Closes the cable side of a robot's shoulder. Behind it a moving harness climbs from the base to the upper arm.

Seen from outside, origin on the shoulder axis, heights from the gasket.
- Rim, as corners with largest radius: (71.5, 58.5) R58.5; (42, −87.5) R26; (73, −113.5) R22; (73, −155) R38; (−78, −155) R34; (−78, −93) R40; (−64.5, −52) R60; (−52.5, 58.5) R58.5.
- M4 threads behind it: (38, −77), (60, −131), (−8, −147), (−61, −141.5), (−58, −50), and on a 102 mm circle at 0°, 90° and 150°. These last three need 1 mm sealing washers; all eight screws are the same length. The one at (38, −77) has a toothed washer, 8 mm across and 0.5 mm thick, that bites through the paint and earths the cover, as the harness carries 200 V.
- The harness rises to 18 mm.
- Users fix light brackets with two M4 screws at (±13, −52), which must never reach the harness.
- IP67, knocks, wiping down.
- 1,500 a year.

A thin, domed shell with eight deep screw pockets suits pressure die casting, and 1,500 a year can carry the die. It is A380 with 3 mm walls, faced on the gasket side, drilled and painted.

- **Height:** 25 mm. Inside, the roof is at 22 mm, 4 mm above the harness, and the bracket bosses end at 19 mm.
- **Shape:** the sides roll over into a flat face, so that coolant runs off and wiping is easy.
- **Pockets:** 8.5 mm wide at the floor, open outward with 1.5° of draft. Floors stand at 8 mm for the five rim screws and at 7 mm for the three with washers, so one screw length fits all. The 8 mm earth washer has 0.25 mm of room all round.
- **Bracket bosses:** 2.5 mm outside, 3 mm of roof and 3 mm inside give 8.5 mm of metal. The blind hole with its point is 7.2 mm deep, so 1.3 mm stays closed between a user's screw and the harness.

The model, in CadQuery:

```python
"""Shoulder cable cover."""

import math
import cadquery as cq

DRAFT = 1.5
COVER_WALL = 3
PITCH = {2.5: 0.45, 3: 0.5, 4: 0.7, 5: 0.8, 10: 1, 16: 1.5}
CLEAR = {2.5: 2.9, 3: 3.4, 4: 4.5, 5: 5.5, 10: 11}
SUNK = {3: 7, 4: 8.5}
SEAL_WASHER_T = 1

SEAT = 66  # covers' seat, from the joint's middle plane
PCD, HEADS = 102, (30, 90, 180)  # the cover screws that go into ring and hub
FIXING_D, FIXING_H = 11, 2.5  # the paired bosses on the covers
FIXING_IN, FIXING_THREAD, FIXING_DRILL = 3, 5, 6.2  # their M4 holes are blind
SHOULDER_MID = [(-74, 59.5, 59.5), (-40.5, -88, 22), (-97, -122, 14), (-97, -156, 34), (101, -156, 24), (101, -91, 20), (64, -58, 25), (54.5, 59.5, 59.5)]
SHOULDER_RIM = [(-71.5, 58.5, 58.5), (-42, -87.5, 26), (-73, -113.5, 22), (-73, -155, 38), (78, -155, 34), (78, -93, 40), (64.5, -52, 60), (52.5, 58.5, 58.5)]
SHOULDER_FACE = [(-55, 46.5, 45.5), (-32, -87, 60), (-39, -112, 60), (-39, -142, 24), (52, -142, 24), (57, -96, 80), (51.5, -52, 90), (41, 46.5, 45.5)]
SHOULDER_FULL = 2.2
SHOULDER_DEEP = 25
SHOULDER_SCREWS, SHOULDER_FIXINGS = [(-38, -77), (-60, -131), (8, -147), (61, -141.5), (58, -50)], [(-13, -52), (13, -52)]


def heading(p, q):
    return cq.Vector(q[0] - p[0], q[1] - p[1]).normalized()


def round_about(rows):
    return zip(rows[-1:] + rows[:-1], rows, rows[1:] + rows[:1])


def outline(rows, z=0):
    """Closed outline through corners (x, y, radius), counter-clockwise. Radii that would run into each other shrink to fit."""
    ways = [(cq.Vector(q[0], q[1], z), heading(p, q), heading(q, r)) for p, q, r in round_about(rows)]
    halves = [a.getAngle(b) / 2 for _, a, b in ways]
    runs = [row[2] * math.tan(h) for row, h in zip(rows, halves)]
    room = [0.985 * math.dist(rows[k - 1][:2], rows[k][:2]) / (runs[k - 1] + runs[k]) for k in range(len(rows))]
    arcs = []
    for k, ((at, a, b), h) in enumerate(zip(ways, halves)):
        run = runs[k] * min(1, room[k], room[(k + 1) % len(rows)])
        arcs.append([at - a * run, at + (b - a).normalized() * (run * math.tan(h / 2)), at + b * run])
    return cq.Wire.assembleEdges([e for last, arc, _ in round_about(arcs) for e in (cq.Edge.makeLine(last[2], arc[0]), cq.Edge.makeThreePointArc(*arc))])


def inset(rows, by):
    """The same outline further in."""
    out = []
    for p, q, r in round_about(rows):
        a, b = heading(p, q), heading(q, r)
        step = cq.Vector(-a.y - b.y, a.x + b.x, 0) * (by / (1 + a.dot(b)))
        out.append((q[0] + step.x, q[1] + step.y, max(q[2] - math.copysign(1, a.cross(b).z) * by, 1)))
    return out


def mix(a, b, t):
    return [tuple(u + (v - u) * t for u, v in zip(p, q)) for p, q in zip(a, b)]


def crown(rim, onward, face, deep, below=1):
    """A cover's body: it carries on the link's lean (onward is the outline that this would reach) and rolls over into its flat face."""
    steps = [(-below / deep, 0), (0.14, 0), (0.3, 0.01), (0.46, 0.05), (0.62, 0.15), (0.76, 0.29), (0.87, 0.47), (0.95, 0.7), (1, 1)]
    sections = []
    for rise, roll in steps:
        rows = [tuple(r + (o - r) * rise + (f - o) * roll for r, o, f in zip(*row)) for row in zip(rim, onward, face)]
        sections.append(outline(rows, deep * rise))
    return cq.Workplane(obj=cq.Solid.makeLoft(sections))


def polar(d, angles):
    return [(d / 2 * math.cos(math.radians(a)), d / 2 * math.sin(math.radians(a))) for a in angles]


def rounds(points, *profile):
    """Round bodies about z at these points, from their profile (diameter, z)."""
    ends = [(0, profile[0][1]), *[(d / 2, z) for d, z in profile]]
    if profile[-1][0]:
        ends.append((0, profile[-1][1]))
    tool = cq.Workplane("XZ").polyline(ends).close().revolve(360, (0, 0), (0, 1)).val()
    return cq.Workplane("XY").pushPoints(points).eachpoint(lambda loc: tool.moved(loc))


def nearest(wire, p):
    """The point of an outline that lies nearest to p."""
    found = []
    for e in wire.Edges():
        if e.geomType() == "LINE":
            a, run = e.startPoint(), e.endPoint() - e.startPoint()
            found.append(a + run * min(1, max(0, (p - a).dot(run) / run.dot(run))))
        else:
            centre = e.arcCenter()
            q = centre + (p - centre).normalized() * e.radius()
            if e.distance(cq.Vertex.makeVertex(*q.toTuple())) < 1e-5:
                found.append(q)
    return min(found, key=lambda q: (q - p).Length)


def boss(point, rim, radius, z, height):
    """A drafted screw boss that runs out into the wall of that outline."""
    p = cq.Vector(point[0], point[1], 0)
    way = (nearest(outline(rim), p) - p).normalized()
    middle = p + way * 16
    return (
        cq.Workplane("XY", origin=(middle.x, middle.y, z))
        .slot2D(32 + 2 * radius, 2 * radius, math.degrees(math.atan2(way.y, way.x)))
        .extrude(height, taper=-DRAFT)
    )


rim, face, deep = SHOULDER_RIM, SHOULDER_FACE, SHOULDER_DEEP
onward = inset(mix(SHOULDER_MID, SHOULDER_RIM, 1 + SHOULDER_FULL * SHOULDER_DEEP / SEAT), 1)
m, floor = 4, 8

# The sealed screws go into a ring or hub, where the gasket has little land round them; their pockets are deeper by a sealing washer.
sealed = polar(PCD, HEADS)
screws = SHOULDER_SCREWS + sealed
floors = [floor] * len(SHOULDER_SCREWS) + [floor - SEAL_WASHER_T] * len(sealed)

room = crown(inset(rim, COVER_WALL), inset(onward, COVER_WALL), inset(face, 1), deep - COVER_WALL, 2)
for p in screws:
    room = room.cut(boss(p, rim, SUNK[m] / 2 + 1.8, -3, deep + 3))
inside = deep - COVER_WALL
room = room.cut(rounds(SHOULDER_FIXINGS, (9, inside - FIXING_IN), (11, inside + 1)))

lid = crown(rim, onward, face, deep).cut(room)
for p, low in zip(screws, floors):  # pockets for the screws' heads, open to the outside
    lid = lid.cut(boss(p, rim, SUNK[m] / 2, low, deep))
lid = lid.union(rounds(SHOULDER_FIXINGS, (FIXING_D + 1, deep - FIXING_H), (FIXING_D - 1, deep + FIXING_H)))

# machined seat and screw holes
lid = lid.cut(cq.Workplane("XY", origin=(0, 0, -40)).box(900, 900, 40, centered=(True, True, False)))
lid = lid.cut(cq.Workplane("XY").pushPoints(screws).circle(CLEAR[m] / 2).extrude(floor))

core, top = 4 - PITCH[4], deep + FIXING_H  # blind threads for the user's fittings
lid = lid.cut(
    rounds(
        SHOULDER_FIXINGS,
        (4, top),
        (4, top - FIXING_THREAD),
        (core, top - FIXING_THREAD),
        (core, top - FIXING_DRILL),
        (0, top - FIXING_DRILL - 0.3 * core),
    )
)

result = lid.mirror("YZ")
```
